When our breaker opens on a fault, the last metal to part is a fixed pin and the socket around it. Please design that socket. It moves with the contact and has to survive arcs of 40 kA, each cleared within 50 ms.

All distances are from the floor of its seat:

- **Seat:** a copper holder with a recess 31.1 mm across and 8 mm deep.
- **Pin:** 18 mm across with an 8 mm tip radius. When closed, its tip stands 22 mm from the floor.
- **Nozzle around it:** 40.5 mm bore, with its roof at 66 mm.

The main contacts part after 14 mm of travel. This pair must hold on for at least 10 mm more, and must grip the pin firmly from all sides until then. Some of the hot SF6 leaves backward through the socket into the hollow rod behind it, so keep the way open. One per pole, three poles, 200 breakers: 600 a year.

Arc erosion decides the material. Tungsten-copper burns away slowly and still conducts. It is pressed and infiltrated as a sleeve, then turned, and the slits are cut by wire.

**Grip.** Eight fingers, parted by 1 mm slits, surround the pin. The mouth is 17.2 mm when relaxed, so the 18 mm pin spreads each finger by 0.4 mm. I expect about 50 N from each, still to be measured. The fingers are 52 mm long and only 2.5 mm thick over most of that, so they bend easily.

**Mouth.** The wall thickens to 8.4 mm there, which gives the arc metal to burn. The edges are rounded, to lead the pin in.

**Timing.** The part is 62 mm long. The pin's straight flank starts 30 mm from the floor and the grip ends at about 59. The fingers then close in by 0.4 mm on the rounded tip, so they part after some 31 mm. At least 24 was asked.

**Gas.** Behind the mouth the bore opens to 26 mm. The slits stop 2 mm above the holder, which leaves the foot whole for brazing.

The model, in OpenSCAD:

```openscad
// Tulip. Drawn relaxed: the pin spreads its slim fingers, and each presses with some 50 N.
// The floor of its seat is at z = 18, and the mouth points up.

$fn = 96;

PIN_R = 9;
TULIP_Z = 18;
TULIP_TOP = 80;
TULIP_R = 17;
TULIP_FOOT_R = 15.5;
TULIP_BORE_R = 13;
SLIT = 1;
TULIP_FINGERS = 8;
TULIP_ROOT = 28;
TULIP_PRELOAD = 0.4;
eps = 0.01;

r = PIN_R - TULIP_PRELOAD;
neck = TULIP_TOP - 16;
foot_chamfer = 0.5;
outer_fillet = 4;
inner_fillet = 3;

// Points of a quarter circle about c, counterclockwise from the angle start.
function quarter(c, radius, start) =
    let (n = $fn / 4)
    [for (k = [0 : n]) c + radius * [cos(start + 90 * k / n), sin(start + 90 * k / n)]];

module section() {
    polygon(concat(
        [
            [TULIP_BORE_R, TULIP_Z],
            [TULIP_FOOT_R - foot_chamfer, TULIP_Z],
            [TULIP_FOOT_R, TULIP_Z + foot_chamfer],
            [TULIP_FOOT_R, neck - 4],
            [TULIP_R, neck]
        ],
        quarter([TULIP_R - outer_fillet, TULIP_TOP - outer_fillet], outer_fillet, 0),
        quarter([r + inner_fillet, TULIP_TOP - inner_fillet], inner_fillet, 90),
        [
            [r, TULIP_TOP - 10],
            [TULIP_BORE_R, neck]
        ]
    ));
}

module slits(n) {
    for (k = [0 : n - 1])
        rotate([0, 0, 180 / n + 360 * k / n])
            translate([0, -SLIT / 2, TULIP_ROOT])
                cube([TULIP_R + 1, SLIT, TULIP_TOP - TULIP_ROOT + eps]);
}

difference() {
    rotate_extrude() section();
    slits(TULIP_FINGERS);
}
```
